This is the outer skin of a four-key panel on a laboratory chiller: the user presses the keys through it and wipes it with a damp cloth. Origin: the panel's centre, y up the panel.

It lies in a recess of the front moulding, 146.6 × 73.6 mm with 12.3 mm corners and 1.3 mm deep. Below it, level with the recess floor, is a spacer with four 16 mm holes. A snap dome lies in the middle of each, its top flush with the spacer. The skin is glued to the spacer and the recess floor. A dome snaps at 2.5 N after 0.25 mm; a key may need no more than 5 N in all.

A clear pane of 84 × 24 mm, centred at y 15, is also flush with the spacer. The display is read through it and through openings of 77 × 17 mm in the parts behind.

We need 2,000 a year.

The skin has to bend 0.25 mm over a 16 mm hole without using up the force allowed for a key. I cut it from 0.25 mm polycarbonate, which bends many times without cracking.

A sheet of that thickness has a bending stiffness of about 3.5 N·mm. With the edge glued down round the hole, bending its middle down by 0.25 mm takes 16π × 3.5 × 0.25 / 8² = 0.7 N. That is as deep as the sheet is thick, so the sheet also stretches, which adds about 0.44 × (0.25 / 0.25)² = 44% and makes it 1.0 N. A key needs roughly 3.5 N with its dome. Bending stiffness grows with the cube of thickness: at 0.5 mm the skin would take 5.5 N in bending alone, over the limit.

The outline is 146 × 73 mm with 12 mm corners, 0.3 mm clear of the recess all round. The sheet's edge lies well below the moulding's face, where a cloth does not catch it.

The display opening is 76 × 16 mm. It hides the edges of the openings behind by 0.5 mm and laps 4 mm over the pane. A steel-rule die cuts outline and opening together.

CAD program (OpenSCAD, mm):

```openscad
// Keypad overlay.

$fn = 96;

PAD_V = 46;
PAD_W = 146;
PAD_H = 73;
PAD_R = 12;
PAD_T = 0.25;
WINDOW_V = 61;
WINDOW_W = 76;
WINDOW_H = 16;
eps = 0.01;

module pad(w, h, r, thickness) {
    linear_extrude(thickness)
        offset(r = r)
            square([w - 2 * r, h - 2 * r], center = true);
}

difference() {
    pad(PAD_W, PAD_H, PAD_R, PAD_T);
    translate([0, WINDOW_V - PAD_V, -eps])
        pad(WINDOW_W, WINDOW_H, 0.5, PAD_T + 2 * eps);
}
```
